Grip surface for the corners of a steel cart deck that people walk on and cranes set loads on.
Requirements, in mm from the panel's own middle:
- It covers 1,000 across the cart by 850 lengthwise, edge to edge with the next panels, on a flat steel deck plate that carries the load.
- It must be welded down so that it neither drums nor lifts, also away from its edges.
- A lifting boss, 50.8 square, comes up through it 386.2 toward the cart's side, within half a millimetre of the panel's mid-length. The boss stands 3 above the deck plate and must not be proud of the panel. It is welded to the deck plate all round, from above.
- All four corners of the cart should take the same part.
- Oil and grinding dust are usual.
- 400 a year.

The plate below carries the load, so this is only a skin: 3.04 mm S235, which brings its face level with the boss. A turret press makes the holes and the pattern in one clamping, and 400 a year would not pay for a press tool of the panel's own.

The grip comes from embossed beads 1.5 mm high at a pitch of 50, turned 45 degrees alternately left and right, so that a shoe finds an edge in every direction.

Thirty 8 mm holes between the beads take plug welds, no more than 200 mm apart, which hold the middle down. The edges are welded as well.

The boss gets a 60 mm square window. That leaves 4 to 5 mm all round for its weld, which fills the window and is dressed flush. Six beads are left out there to give a flat rim. Because the window lies at mid-length, the panel turned by 180 degrees fits the other side of the cart.

The model, in build123d:

```python
"""Corner panel."""

import math
from build123d import *

WIDTH = 2000
SKIN_T = 3.04
PLUG_WELD = 8
PLUG_WELD_BEADS = 4
BEAD_PITCH, BEAD_L, BEAD_W, BEAD_H = 50, 27, 6, 1.5  # checker pattern, embossed and so coarser than a rolled one
PANEL_L = 850
HATCH_GAP = 2
HAND_HOLE = (100, 25)
BOX_BEAM_W = 101.6
MAIN_BEAM_X = 810
LIFT_BOSS = 50.8
LIFT_BOSS_R = 3
LIFT_X = MAIN_BEAM_X + (BOX_BEAM_W + LIFT_BOSS) / 2
SKIN_WINDOW = 60
DECK_PANEL = (WIDTH / 2, PANEL_L)
CORNER_WINDOWS = [(LIFT_X - WIDTH / 4, 0)]  # for the lifting boss, from the middle of a corner panel


def bead_counts(size):
    return [int((side + 2 * HATCH_GAP) // BEAD_PITCH) for side in size]


def clear_of(hand_holes, x, y):
    return not any(abs(x - u) < HAND_HOLE[0] and abs(y - v) < BEAD_PITCH for u, v in hand_holes)


def plug_welds(size, hand_holes=()):
    """x and y of the holes, between the beads, through which the skin is welded down."""
    lines = []
    for count in bead_counts(size):
        gaps = math.ceil((count - 2) / PLUG_WELD_BEADS)
        lines.append([(1 + round(k * (count - 2) / gaps) - count / 2) * BEAD_PITCH for k in range(gaps + 1)])
    return [(x, y) for x in lines[0] for y in lines[1] if clear_of(hand_holes, x, y)]


def beads(size, hand_holes=(), windows=()):
    """x, y and angle of each bead of the checker pattern; they lie across each other in turn."""
    columns, rows = bead_counts(size)
    pattern = [((i - (columns - 1) / 2) * BEAD_PITCH, (j - (rows - 1) / 2) * BEAD_PITCH, 45 if (i + j) % 2 else -45) for i in range(columns) for j in range(rows)]
    return [(x, y, angle) for x, y, angle in pattern if clear_of(hand_holes, x, y) and all(max(abs(x - u), abs(y - v)) > SKIN_WINDOW for u, v in windows)]


size = DECK_PANEL
hand_holes = ()
windows = CORNER_WINDOWS

with BuildPart() as bead:
    with BuildSketch():
        Rectangle(BEAD_L + 2 * BEAD_H, BEAD_W + 2 * BEAD_H)
    extrude(amount=BEAD_H, taper=45)
with BuildPart() as plate:
    with BuildSketch():
        Rectangle(*size)
        for middle in hand_holes:
            with Locations(middle):
                SlotOverall(*HAND_HOLE, mode=Mode.SUBTRACT)
        for middle in windows:
            with Locations(middle):
                RectangleRounded(SKIN_WINDOW, SKIN_WINDOW, LIFT_BOSS_R, mode=Mode.SUBTRACT)
        with Locations(*plug_welds(size, hand_holes)):
            Circle(PLUG_WELD / 2, mode=Mode.SUBTRACT)
    extrude(amount=SKIN_T)
    for z, mode in ((0, Mode.SUBTRACT), (SKIN_T, Mode.ADD)):  # the hollows below, the beads above
        with Locations(*[Location((x, y, z), (0, 0, angle)) for x, y, angle in beads(size, hand_holes, windows)]):
            add(bead.part, mode=mode)

result = plate.part
```
